- Encloses the belt drive under a drone's granule spreader and steadies the lower end of the disc's spindle.
- Datum: the spindle's axis at the flat underside of the housing above; depths are measured down from it.
- The housing is 292 x 62 mm there, with 14 mm corners and screw holes at ±128/±20 for 3.5 mm thread-forming screws. Round the spindle it widens to a collar 137.5 mm across. Granules fall through two ports in the collar, one on each side, which begin 32 mm from the long centre line and must stay open.
- The lower spindle bearing, 16 mm across, lies between depths 23 and 28 mm. Belt and load press on it with up to 200 N sideways.
- Belt and pulleys reach 23 mm deep and 24.5 mm from the spindle's axis; the motor's pulley is 100.8 mm along.
- The spreading disc, 230 mm across, turns below. From 21 mm off the axis outward its vanes reach up to depth 31 mm. Its hub tapers up to the bearing's inner ring and is 11.7 mm across at depth 30 mm.
- A flat gate, 128 mm across, turns between depths 0.3 and 1.8 mm and must not sag. Its toothed edge meets a 54 mm pinion 96 mm from the spindle, opposite the motor.
- Dust and rinsing water also come in from above. 20,000 a year.

The case carries a bearing as well as keeping dust out, so it has to be stiff: I mould it in PA6-GF30 with walls of 2.5 mm. It follows the housing's 292 x 62 mm outline but not the collar, so it stays 1 mm clear of the ports. Its floor is 27.5 mm deep outside, which leaves 2 mm under the pulleys and 3.5 mm above the disc's vanes.

The bearing sits in a thick ring in the floor, which reaches 30 mm deep and lets the disc's hub through a 13 mm hole. At 200 N it presses on the nylon with 200 / (16 x 5) = 2.5 MPa. The seat is bored to 15.94 mm after moulding, for a press fit that the mould alone wouldn't hold.

The gate is wider than the case, so it passes out through the joint. The upper edge is cut back by 2 mm for it, and the cut's floor runs 0.2 mm under the gate and holds it up.

The screws sit in deep wells with 3 mm of nylon under their heads, so 13 mm screws reach the housing. Two 7 mm holes in the floor let dust and water fall out.

The model, in FreeCAD:

```python
"""Belt case. The origin is on the spindle's axis, 29 mm above the housing's underside; z points up."""

import math
import FreeCAD as App
import Part
from FreeCAD import Vector

Z = Vector(0, 0, 1)
SIDES = (-1, 1)  # left, right
DRAFT = 1  # degrees, on castings and mouldings
STOCK = 0.5  # left in the bearing seat's diameter for boring


def tan(degrees):
    return math.tan(math.radians(degrees))


DECK_Z = -29
SPREADER_DECK = (292, 62, 14)
GATE_T = 1.5
GATE_D = 128
MODULE_M, GATE_TEETH, PINION_TEETH = 2, 71, 25
SERVO_X = -MODULE_M * (GATE_TEETH + PINION_TEETH) / 2
CASE_SCREWS = [(x, y) for x in (-128, 128) for y in (-20, 20)]
SPREADER_BEARING, SPREADER_BEARING_Z, SEAT_PRESS = (8, 16, 5, 10.6), (-31, -57), 0.06  # 688


def oblong(length, width, radius, z):
    """The wire of a rounded rectangle about the z axis."""
    x, y = length / 2, width / 2
    a, b = x - radius, y - radius
    return Part.Wire([
        Part.makeLine(Vector(-a, -y, z), Vector(a, -y, z)),
        Part.makeCircle(radius, Vector(a, -b, z), Z, 270, 360),
        Part.makeLine(Vector(x, -b, z), Vector(x, b, z)),
        Part.makeCircle(radius, Vector(a, b, z), Z, 0, 90),
        Part.makeLine(Vector(a, y, z), Vector(-a, y, z)),
        Part.makeCircle(radius, Vector(-a, b, z), Z, 90, 180),
        Part.makeLine(Vector(-x, b, z), Vector(-x, -b, z)),
        Part.makeCircle(radius, Vector(-a, -b, z), Z, 180, 270),
    ])


def spreader_deck(z, inset=0):
    length, width, radius = SPREADER_DECK
    return oblong(length - 2 * inset, width - 2 * inset, radius - inset, z)


def deck_prism(bottom, inset=0):
    """Reaches from the deck down to bottom and narrows on the way."""
    taper = (DECK_Z - bottom) * tan(DRAFT)
    return Part.makeLoft([spreader_deck(bottom, inset + taper), spreader_deck(DECK_Z, inset)], True, True)


def boss(at, d, height, draft=0):
    """A round boss or the tool for a hole; with draft it narrows away from its foot."""
    if draft:
        return Part.makeCone(d / 2, d / 2 - height * tan(draft), height, Vector(*at))
    return Part.makeCylinder(d / 2, height, Vector(*at))


SEAT_D = SPREADER_BEARING[1] - SEAT_PRESS  # bored after moulding; the pulley's hub keeps both bearings on their shoulders
CASE_FLOOR = SPREADER_BEARING_Z[1] + 3


def case_moulding():
    """Closes belt and pinion in, carries the lower bearing, and keeps the gate up."""
    seat, z = (SEAT_D - STOCK) / 2, SPREADER_BEARING_Z[1]
    underside = CASE_FLOOR - 2.5
    case = deck_prism(underside)
    case = case.makeFillet(3, [e for e in case.Edges if e.CenterOfMass.z < underside + 0.01])
    case = case.cut(deck_prism(CASE_FLOOR, 2.5))

    lower = Part.makeCone(seat + 2.8, seat + 3, CASE_FLOOR - 1 - (z - 2), Vector(0, 0, z - 2))
    upper = Part.makeCone(seat + 3, seat + 2.8, z + 5 - (CASE_FLOOR - 1), Vector(0, 0, CASE_FLOOR - 1))
    case = case.fuse(lower.fuse(upper)).removeSplitter()
    case = case.cut(Part.makeCylinder(6.5, 2, Vector(0, 0, z - 2)))
    case = case.cut(Part.makeCylinder(seat, 5, Vector(0, 0, z)))

    for at in CASE_SCREWS:
        case = case.fuse(boss((*at, CASE_FLOOR), 13, DECK_Z - CASE_FLOOR, DRAFT)).removeSplitter()
        case = case.cut(boss((*at, CASE_FLOOR - 3), 8.6, DECK_Z - CASE_FLOOR, DRAFT))
        case = case.cut(boss((*at, DECK_Z - 4), 3.9, 4))

    gate_z = DECK_Z - GATE_T - 0.5
    case = case.cut(boss((0, 0, gate_z), GATE_D + 3, DECK_Z - gate_z))
    case = case.cut(Part.makeBox(-(SERVO_X + 16), 80, DECK_Z - gate_z, Vector(SERVO_X + 16, -40, gate_z)))
    for end in SIDES:  # dust and rinsing water run out
        case = case.cut(boss((end * 55, 0, CASE_FLOOR - 3), 7, 3))
    return case.removeSplitter()


case = case_moulding()
case = case.cut(boss((0, 0, SPREADER_BEARING_Z[1]), SEAT_D, SPREADER_BEARING[2]))

result = case.removeSplitter()
Part.show(result)
```
